A flat battery slides forward into a bay in a toy aircraft, and something must press it down with about 1 N so that it stays behind a retaining rib. That is your part.

Take x forward from the aircraft's centre and z up from the floor. The battery's top is at z 16.3. It rises 0.5 mm as it passes the rib, and an old pack is up to 0.7 mm thicker. It arrives from the tail, at negative x, so nothing may catch its front edge.

The bay's roof lies from z 17.6 to 18.6 and has a window from x −4 to 7.2, 6 mm wide. Behind the window, at x −10, stands a 2.9 mm boss. Round it is a seat at z 20.3, and a circuit board comes down to z 21.5 and clamps whatever lies between. The seat is 5 mm wide and ends at x −9.5, and a wall stands behind it at x −12.4. Service is at 0 to 40 °C, with the battery in place for months. 100,000 a year.

Months under load rule out a plastic that relaxes quickly, and metal beside a soft battery pouch is a risk. Moulded acetal springs back well and slides easily.

The part is a leaf 5 mm wide and 1.2 mm thick, which fills the space between seat and board. Its hole is 0.03 mm smaller than the boss, so it stays put until the board clamps it.

From the root the leaf slopes down through the window to a crest at x 5. The long slope is the lead-in for the battery's front edge, and the end turns up slightly.

As moulded, the crest lies 0.9 mm below the battery's top. On its 22° slope the leaf is only 1.11 mm thick, measured square to its face. With 12.8 mm of free length along x, and 0.92 for the slope, the stiffness is 3 × 2,700 × 0.57 × 0.92/12.8³ = 2.0 N/mm, so a new leaf presses with about 1.8 N at about 23 MPa. An old pack passing the rib bends it by 2.1 mm: 53 MPa, more as the contact rolls back along the rounded crest, and more again beside the hole, which is to be tested. The leaf's end then swings forward about 0.6 mm, within the 0.7 mm that the window leaves it.

That first force does not last. Over months under load acetal's modulus falls to about half, and the leaf settles near 0.9 N, which is about what is needed. A crest only 0.45 mm below the battery's top would start at 1 N and settle at 0.5 N, half of what is needed.

CAD program (CadQuery, mm):

```python
"""Cell spring."""

import cadquery as cq

LOW_WALL = 1.2
BOSS_D = 2.9
BOARD_Z = 21.5
BOARD_SCREW_X = -10.0
CELL_H = 7.0
FLOOR_Z = 8.1
BAY_Z = FLOOR_Z + LOW_WALL
SPRING_W, SPRING_T, SPRING_GRIP = 5.0, 1.2, 0.03  # a leaf holds the cell down; its root is pressed on the flight board's rear boss
SPRING_ROOT, SPRING_CREST, SPRING_END = (-12.3, -7.8), 5.0, 6.5
SPRING_PRELOAD = 0.9  # it is drawn as moulded, so far into the cell, which it presses with 1.8 N when new and 0.9 N after months of creep


def round_body(profile, x=0, y=0):
    """A round body about the upright through x, y, from its half section."""
    points = [(0, profile[0][1]), *profile, (0, profile[-1][1])]
    return cq.Workplane("XZ", origin=(x, y, 0)).polyline(points).close().revolve(360, (0, 0), (0, 1))


def spring_line(depth):
    """Root, crest and end of the cell's spring, at this share of its thickness from the underside."""
    root, crest = BOARD_Z - (1 - depth) * SPRING_T, BAY_Z + CELL_H - SPRING_PRELOAD + depth * SPRING_T
    return [(x, root) for x in SPRING_ROOT], [(SPRING_CREST - 1.8, crest + 0.35), (SPRING_CREST, crest), (SPRING_END, crest + 0.25)]


def make_cell_spring():
    """Its long slope is the lead-in for the cell."""
    (root, under), (back, over) = spring_line(0), spring_line(1)
    r = (BOSS_D - SPRING_GRIP) / 2
    leaf = (
        cq.Workplane("XZ")
        .moveTo(*root[0])
        .lineTo(*root[1])
        .lineTo(*under[0])
        .threePointArc(under[1], under[2])
        .lineTo(*over[2])
        .threePointArc(over[1], over[0])
        .lineTo(*back[1])
        .lineTo(*back[0])
        .close()
        .extrude(SPRING_W / 2, both=True)
    )
    return leaf.cut(round_body([(r + 0.2, BOARD_Z - SPRING_T), (r, BOARD_Z - SPRING_T + 0.3), (r, BOARD_Z)], BOARD_SCREW_X))


result = make_cell_spring()
```
